The road wheels of a tracked underwater carrier run in pairs on sprung trailing arms. Two of these plates, side by side, form the sides of an arm. From the wheel axle, aft and up:

- Axle boss: 30 mm outside, welded through both plates.
- Pivot: a 16 mm pin, 75 forward and 52 up. The arm swings up by 9 degrees.
- The frame beam's flat underside is 15 above the pivot.
- Spring seat: a 4 mm plate between the two, 42 wide. Its top is 26 below the axle, and it runs from 18 to 57 aft.
- The wheels' inner faces are 56 apart. The track's guide horns reach to 52 below the axle.
- Load: 2150 N up at the axle when one pair carries its whole side. The arm is then on its stop. The stop and the spring together push down about 38 aft of the axle, which is itself 82 aft of the pivot.

1440 a year, in silt and water.

With 42 mm between the plates and 56 between the wheels, each plate has 7 mm of room. A 4 mm sheet leaves 3 mm of running clearance.

The outline is a band drawn round four circles, which laser cutting gives at no extra cost. Round the pivot its radius is 14. The beam is 15 away, so the eye turns under it with 1 mm to spare. Round the axle it is 22, which leaves about 7 mm of steel above the boss. The lower edge reaches 30 below the axle, level with the spring seat's underside, and still clears the horns by 22.

At the stop the seat takes 2150 × 82 / 120 = 1470 N, 38 mm behind the axle. That is 56 N m on two plates, or under 30 MPa across the boss holes.

The plates are S355, painted once the arm is welded. The pivot hole is reamed through both plates after welding, so the pin lines up.

The part in FreeCAD (millimetres):

```python
"""Arm plate. About the axle. Two of them, a boss and a spring seat are welded to a wheel arm."""

import math
import FreeCAD as App
import Part
from FreeCAD import Vector

BAND_IN = 120
SHEET = 4  # thickness of the arm's plates and spring seat
BEAM = (40, 60, 2, 4)
BEAM_H = 55
WHEEL_D = 156
WHEEL_H = WHEEL_D / 2 - BAND_IN
WHEEL_BOSS = (30, 23, 52)
ARM_PIN = 16
ARM_BOSS = (30, 18, 39)
ARM_WEB = -26
ARM_SPAN = (18, 57)
ARM_EYE = 14
ARM_HUB = 22
ARM_PIVOT = (-75, BEAM_H - BEAM[1] / 2 - ARM_BOSS[0] / 2 - WHEEL_H)  # from the axle


def sin(angle):
    return math.sin(math.radians(angle))


def cos(angle):
    return math.cos(math.radians(angle))


def belt_round(z, *circles):
    """The outline that a belt takes round circles (x, y, r), listed anticlockwise, as a face at height z."""
    runs = []
    for (x0, y0, r0), (x1, y1, r1) in zip(circles, circles[1:] + circles[:1]):
        angle = math.degrees(math.atan2(y1 - y0, x1 - x0) - math.acos((r0 - r1) / math.hypot(x1 - x0, y1 - y0)))
        runs.append((angle, Vector(x0 + r0 * cos(angle), y0 + r0 * sin(angle), z), Vector(x1 + r1 * cos(angle), y1 + r1 * sin(angle), z)))
    edges = []
    for (x, y, r), (came, _, start), (goes, end, stop) in zip(circles, runs[-1:] + runs[:-1], runs):
        middle = came + (goes - came) % 360 / 2
        edges += [
            Part.Arc(start, Vector(x + r * cos(middle), y + r * sin(middle), z), end).toShape(),
            Part.LineSegment(end, stop).toShape(),
        ]
    return Part.Face(Part.Wire(edges))


low = ARM_WEB - SHEET
outline = belt_round(-SHEET / 2, (*ARM_PIVOT, ARM_EYE), (0, low + ARM_HUB, ARM_HUB), (ARM_SPAN[1] - 2, low + 6, 6), (0, 0, ARM_HUB))
part = outline.extrude(Vector(0, 0, SHEET))
part = part.cut(Part.makeCylinder(WHEEL_BOSS[0] / 2 + 0.15, 2 * SHEET, Vector(0, 0, -SHEET)))
part = part.cut(Part.makeCylinder(ARM_PIN / 2, 2 * SHEET, Vector(*ARM_PIVOT, -SHEET)))

result = part
Part.show(result)
```
